A small hollow-shaft motor turns a vacuum nozzle, and air must not rush in where the spindle enters its fixed vacuum block.

- Spindle: steel, 5 mm in diameter, up to 1,400°/s, both ways.
- Recess in the block: 9.6 mm in diameter and 5.1 mm deep, closed below by the motor. Its flat floor has a 5.8 mm opening to the vacuum.
- The recess may lie up to 0.2 mm off the spindle's axis.
- Leak: at most 0.8 l/min at 70 kPa.
- Drag: at most 1 mN m, because the motor gives only 12.
- No lubricant may reach the parts being placed.
- 800 a year.

A lip that presses on the spindle would use up the little torque there is, so this ring seals by a narrow gap instead. Phosphor bronze runs dry against steel, and turning gives outside, face and reamed bore in one chucking, true to each other.

The bore is 5.03 mm. With a gap of 0.015 mm all round and 4.4 mm of length between chamfers, the leak at 70 kPa is about 0.23 l/min. It rises 2.5 times, to 0.6 l/min, if the ring lies fully to one side.

The outside is 9 mm, so the ring can shift 0.3 mm each way and the spindle centres it, even in a recess that is 0.2 mm off. At 5 mm long, it has 0.1 mm of end play, and the vacuum draws its flat face onto the recess floor. Chamfers of 0.3 mm keep burrs out of the gap.

The part in CadQuery (millimetres):

```python
"""Spindle seal. A gap ring: the spindle centres it, the vacuum draws it onto the counterbore's floor, and nothing presses on the spindle."""

import cadquery as cq

EDGE_BREAK = 0.3
SPINDLE_D = 5
GAP_RING_D = 9
GAP_RING_L = 5
GAP_RING_PLAY = 0.03

result = (
    cq.Workplane("XY")
    .circle(GAP_RING_D / 2)
    .circle((SPINDLE_D + GAP_RING_PLAY) / 2)
    .extrude(GAP_RING_L)
    .edges("%CIRCLE")
    .chamfer(EDGE_BREAK)
)
```
